- Job: hold a 17 g electric motor in the neck of its gearbox, against shaking, and let go by hand.
- Datum: the motor's rear face, on its axis; distances run forward.
- A boss 10 mm round and 2 mm high stands on the rear face.
- The neck starts 14 mm forward, with two flats 17.2 mm apart. In the middle of each is a lug 3 mm wide, 3 mm long and 1.6 mm high, with its holding face 21.3 mm forward.
- The gearbox's body begins 25 mm forward.
- Two solder tags leave one flat of the motor 3 mm forward, 5.6 mm either side of the middle.
- No tools and no loose pieces.
- 4,000 a year, used indoors.

A soft stirrup needs no screw and stays tight by its own stretch. TPU gives without cracking, and injection moulding suits the number.

A 16.5 mm ring lies on the motor's rear face, with a 10.4 mm hole over the boss that keeps it centred. Two legs, 0.9 mm thick, run forward along the flats. Each has a window of 3.4 x 3.2 mm that snaps over a lug.

The window's holding edge lies 20.5 mm from the ring, 0.8 mm short of the lug's face. Hooking it on stretches the legs by about 4%, and that pull seats the motor. Beyond the window 3 mm of leg remains, ending short of the gearbox's body.

The legs are 7.5 mm wide, which keeps their edges 1.7 mm from the solder tags. They meet the ring in 2.5 mm inside bends, so the stretch doesn't start a tear there.

The part in build123d (millimetres):

```python
"""Motor band. A soft stirrup: its ring lies on the motor's end cap, its two windows catch the hooks. The origin lies in the ring's inner face."""

from build123d import *

BOX_NECK_X = -26.3
NECK_T = 17.2
HOOK_X = -30
HOOK_L = 3
HOOK_W = 3
CAN_L = 20
END_CAP_L = 5
END_BOSS_D = 10
BAND_T, BAND_W, BAND_RING_D, BAND_BEND_R, BAND_END_X = 0.9, 7.5, 16.5, 2.5, -27.4
BAND_STRETCH, BAND_PLAY = 0.4, 0.2  # it is drawn short by its stretch, once at the ring and once at the hooks
MOTOR_END_X = BOX_NECK_X - CAN_L - END_CAP_L
DOWN = (Align.CENTER, Align.CENTER, Align.MAX)

length = BAND_END_X - MOTOR_END_X - BAND_STRETCH
with BuildPart() as band:
    with BuildSketch(Plane.XZ) as side:
        with Locations((0, -BAND_T)):
            Rectangle(NECK_T + 2 * BAND_T, length + BAND_T, align=(Align.CENTER, Align.MIN))
        fillet(side.vertices().group_by(Axis.Y)[0], BAND_BEND_R + BAND_T)
        RectangleRounded(NECK_T, 2 * length, BAND_BEND_R, align=(Align.CENTER, Align.MIN), mode=Mode.SUBTRACT)
    extrude(amount=BAND_RING_D, both=True)
    with BuildSketch(Plane.XY.offset(-BAND_T)):
        Circle(BAND_RING_D / 2)
        Rectangle(2 * NECK_T, BAND_W)
        Circle(END_BOSS_D / 2 + BAND_PLAY, mode=Mode.SUBTRACT)
    extrude(amount=length + BAND_T, mode=Mode.INTERSECT)
    with Locations((0, 0, length - BAND_END_X + HOOK_X - BAND_STRETCH)):
        Box(2 * NECK_T, HOOK_W + 2 * BAND_PLAY, HOOK_L + BAND_PLAY, align=DOWN, mode=Mode.SUBTRACT)

result = band.part
```
